A photoelectric switch on each side of a forklift's mast checks the measured fork height. It needs a mount on the mast's outer rail.

The datum is the rail's front edge, in the plane of its flat back face, which is 148 mm wide. The switch's back lies in that same plane, and it looks inward, across the mast. Its body is 32 wide, 56 high and 12 deep, centred 23 mm ahead of the edge, with four M4 threads spaced 22 x 44 mm. The carriage passes further forward, so stay within 90 mm of the edge. On one side a cross tie's top lies 35 mm below the switch's centre.

The switch weighs 40 g, but a hand may catch the mount with 100 N. 400 a year.

Since the switch's back and the rail's back share a plane, one flat plate can lie against both. It is 92 x 70 mm, laser cut from 4 mm S235, and needs no bend.

Half of its length, 46 mm, laps the rail and is welded there. The other half reaches forward behind the switch, well short of the carriage. A 100 N pull at its tip bends it at the rail's edge with 4.6 N m / 187 mm³ = 25 MPa.

The 70 mm height covers the 56 mm body and just stands on top of the tie. Four 4.5 mm holes match the switch's threads, so its screws go in from outside, away from the moving mast. Flat and with plain holes, the same plate fits either side of the mast.

The model, in CadQuery:

```python
"""Switch plate. x runs forward, with the rail's front edge at x = -6; y runs up from the switch's centre."""

import cadquery as cq

SIDES = (-1, 1)
CLEAR = {3: 3.4, 4: 4.5, 5: 5.5, 6: 6.6, 8: 9, 10: 11, 12: 13.5, 16: 17.5, 20: 22}  # ISO 273 medium


def corners(x, y, centre=(0, 0)):
    return [(centre[0] + a * x, centre[1] + b * y) for a in SIDES for b in SIDES]


SWITCH_PLATE = (92, 70, 4)
SWITCH_PLATE_X = -6
HEIGHT_SWITCH_X = 17
HEIGHT_SWITCH_BOLTS = corners(11, 22)

SWITCH_BOLTS = [(HEIGHT_SWITCH_X + x, z) for x, z in HEIGHT_SWITCH_BOLTS]


def make_switch_plate():
    plate = (
        cq.Workplane("XY")
        .box(*SWITCH_PLATE, centered=(True, True, False))
        .edges("|Z")
        .fillet(5)
        .translate((SWITCH_PLATE_X, 0, 0))
    )
    bolt_holes = (
        cq.Workplane("XY")
        .pushPoints(SWITCH_BOLTS)
        .circle(CLEAR[4] / 2)
        .extrude(SWITCH_PLATE[2])
    )
    return plate.cut(bolt_holes)


result = make_switch_plate()
```
